- Heights are from the casing deck on which everything here stands.
- The part closes the top of a small round housing, so that the floating PTFE ring inside can't come out when an impeller is pulled from it during service.
- Housing: a stainless collar, 48.6 mm outside diameter, 4.7 mm high. The bend at its foot ends at 1.6 mm.
- PTFE ring: 46 mm outside, 5 mm high, with a chamfered mouth of 37.9 mm. It floats 0.5 mm sideways and needs 0.5 mm of play in height.
- The impeller's neck, 36 mm in diameter, turns inside the ring and enters from above. The impeller's disc turns at 8.7 mm.
- Load: only the drag of the PTFE ring on the neck.
- Surroundings: coolant emulsion up to 60 °C.
- The PTFE ring is replaced with its whole casing ring, so this part need not come off.
- 18,000 a year, three in each pump.

Since it never has to come off, the cap can be a shallow drawn cup, crimped on the collar. I use 0.8 mm stainless 304, drawn in one stroke and then pierced.

The inside is 48.6 mm, to fit the collar. The roof's underside lies at 5.5 mm, which gives the 5 mm ring its play. The top is then at 6.3 mm, 2.4 mm under the turning disc. The skirt reaches down to 1.6 mm and stops there, because lower down it would ride on the bend at the collar's foot.

The hole is 39 mm, and two things set it. With the ring pushed fully aside, its chamfered mouth reaches 18.95 + 0.5 = 19.45 mm from the centre, still inside the hole's 19.5 mm, so the cap never covers the lead-in for the neck. The other way, at least 3 mm of the ring's width always stays under the roof.

The part in build123d (millimetres):

```python
"""Ring cap."""

from build123d import *

SHEET = 0.8
NECK_RING_H = 5
CAP_R = 24.3
CAP_HOLE_D = 39
UP = (Align.CENTER, Align.CENTER, Align.MIN)


def sheet(points, thickness, plane=Plane.XZ):
    """The section of a sheet that lies left of a line with rounded corners (u, v, radius)."""
    with BuildSketch() as sketch:
        with BuildLine():
            FilletPolyline(*[p[:2] for p in points], radius=[p[2] for p in points[1:-1]])
            offset(amount=thickness, side=Side.LEFT)
        make_face()
    return plane * sketch.face()


def rod(d, z0, z1, at=((0, 0),), mode=Mode.ADD):
    with Locations(*[(x, y, z0) for x, y in at]):
        Cylinder(d / 2, z1 - z0, align=UP, mode=mode)


def bore(d, z0, z1, at=((0, 0),)):
    rod(d, z0, z1, at, Mode.SUBTRACT)


CAP_Z = NECK_RING_H + 0.5
CAP_LINE = [(0, CAP_Z), (CAP_R, CAP_Z, SHEET), (CAP_R, 2 * SHEET)]

with BuildPart() as cap:
    revolve(sheet(CAP_LINE, SHEET), Axis.Z)
    bore(CAP_HOLE_D, CAP_Z, CAP_Z + SHEET)

result = cap.part
```
